- 800 a year are needed, two in each robot.
- The piece holds six cables side by side where they enter and leave a turning joint, so that neither pull nor twist reaches their terminals.
- It sits in a round steel clip that closes to a 45 mm bore and is 15 mm wide.
- Cables, as x, y from the clip's axis and diameter, in mm: (-14, 5) 9; (-16.5, -3) 6; (3, 15) 9; (-6, 15) 6; (12.5, 2) 14; (-2, -9) 20. All run parallel to the axis.
- The joint turns 165° either way, and 1.25 m of cable between two such clamps takes the twist.
- The cables can't be threaded through endwise; they go in from the side.
- Grease from the joint may reach it.

Every cable has to be gripped, including the thin ones, by a clip that only squeezes the outside. A soft block that fills the clip passes the squeeze on. NBR does this and stands grease.

The block is 46 mm across and 15 long, so the clip compresses it by 1 mm. Each hole is 0.6 mm smaller than its cable, from 5.4 to 19.4 mm, so each cable is already held before the clip closes. A 1.5 mm slit runs from every hole straight out to the rim, and the cable is pushed in through it. With a slit of its own, no cable has to pass another's place.

At least 3.5 mm of rubber stays between hole and rim, and about 1.5 mm between the closest two holes.

All holes and slits run parallel to the axis. The piece can therefore be pressed in one plain cavity with six pins and blades under a flat lid, and it pulls straight out.

The part in CadQuery (millimetres):

```python
"""Clamp insert. Each cable is pushed in through its own slit. The clamp squeezes the insert, and with it every cable."""

import math
import cadquery as cq

GRIP = 0.6  # a bore that grips a cable is so much smaller than the cable

HOSE_D = 20
HARNESS_D = 14
CLIP_SQUEEZE = 1
BUNDLE = {  # the cables through J1: place in the bundle, diameter
    "J1 power": (-14, 5, 9), "J1 signal": (-16.5, -3, 6), "J2 power": (3, 15, 9), "J2 signal": (-6, 15, 6), "harness": (12.5, 2, HARNESS_D), "hose": (-2, -9, HOSE_D),
}
BUNDLE_CLIP_BORE, BUNDLE_CLIP_WIDTH = 45, 15  # a rubber-lined steel P-clip: bore when screwed shut, width
INSERT_SLIT = 1.5  # each of its two clamps squeezes a slit rubber insert with a hole for every cable

d, half = BUNDLE_CLIP_BORE + CLIP_SQUEEZE, BUNDLE_CLIP_WIDTH / 2
clamp_insert = cq.Workplane("XY").circle(d / 2).extrude(half, both=True)
for x, y, lead in BUNDLE.values():
    reach = math.hypot(x, y)
    bore = cq.Workplane("XY").center(x, y).circle((lead - GRIP) / 2).extrude(half, both=True)
    slit = (
        cq.Workplane("XY")
        .box(d - reach, INSERT_SLIT, BUNDLE_CLIP_WIDTH, centered=(False, True, True))
        .translate((reach, 0, 0))
        .rotate((0, 0, 0), (0, 0, 1), math.degrees(math.atan2(y, x)))
    )
    clamp_insert = clamp_insert.cut(bore).cut(slit)

result = clamp_insert
```
